- Turns a toilet's seat cover through 128 degrees. One shaft a year.
- Datum: the shaft's middle; plus is to the right.
- Three ball bearings, bore 12 mm and 8 mm wide, are centred at -125, -78 and +125 mm.
- A chain sprocket with its teeth at -63 mm is held by a 4 mm spring pin at -50 mm.
- Two arms, 14 mm wide with 12.03 mm bores, sit at -143 and +143 mm, each with a 4 mm spring pin through its middle. All pins are parallel.
- Two collars with 12.05 mm bores lie between the sprocket and the right bearing, and slide on from the right.
- Load: up to 20 N m from the sprocket, with 1.1 kN of chain pull.
- The shaft may stand out up to 5 mm past the arms.
- It gets splashed during cleaning.

Bearings, collars and arms all slide on from the ends, so the shaft is one plain diameter. A shoulder between the sprocket and the collars would block none of them, but the sprocket's pin already holds it, and a thicker bar would have to be turned down. The bearings set it at 12 mm, ground to 12.006 mm for a light press in their rings.

The sprocket pulls 15 mm from the nearest bearing. The weakest section is the pin hole beside it. When that hole points along the chain, up to 14 N m bends what is left with about 170 MPa, and 20 N m twists it with up to 82 MPa. The 14 N m counts no help from the bearing at -125 mm; with it, about 4 N m is left. At worst the two make √(170² + 3 × 82²), about 220 MPa. That is past the 190 MPa at which soft 303 may yield, so the bar must be cold-drawn 303 with a yield of at least 350 MPa, and the peak load is to be tested.

Stainless 303 resists splashes and cuts cleanly. The bar is sawn, faced to 304 mm, which leaves 2 mm past each arm, and given 0.8 mm chamfers. The three 4 mm holes are drilled in one jig, so that both arms point the same way, and the shaft is ground last.

CAD program (FreeCAD, mm):

```python
"""Hinge shaft, drawn along z from its middle; plus z is the brief's right."""

import FreeCAD as App
import Part
from FreeCAD import Vector

REAR = Vector(0, 1, 0)
JOURNAL_FIT = 0.006
SHAFT_D = 12
SHAFT_L = 304
PIN_D = 4
ARM_X = 143
CHAIN_X = -63
SPROCKET_HUBS = (25, 19, 13), (20, 13, 9)  # diameter; from the teeth to its end, and to its pin or set screw

PIN_X = (-ARM_X, CHAIN_X + SPROCKET_HUBS[0][2], ARM_X)

shaft = Part.makeCylinder((SHAFT_D + JOURNAL_FIT) / 2, SHAFT_L, Vector(0, 0, -SHAFT_L / 2))
shaft = shaft.makeChamfer(0.8, [e for e in shaft.Edges if isinstance(e.Curve, Part.Circle)])
for z in PIN_X:
    shaft = shaft.cut(Part.makeCylinder(PIN_D / 2, 2 * SHAFT_D, Vector(0, -SHAFT_D, z), REAR))

result = shaft
Part.show(result)
```
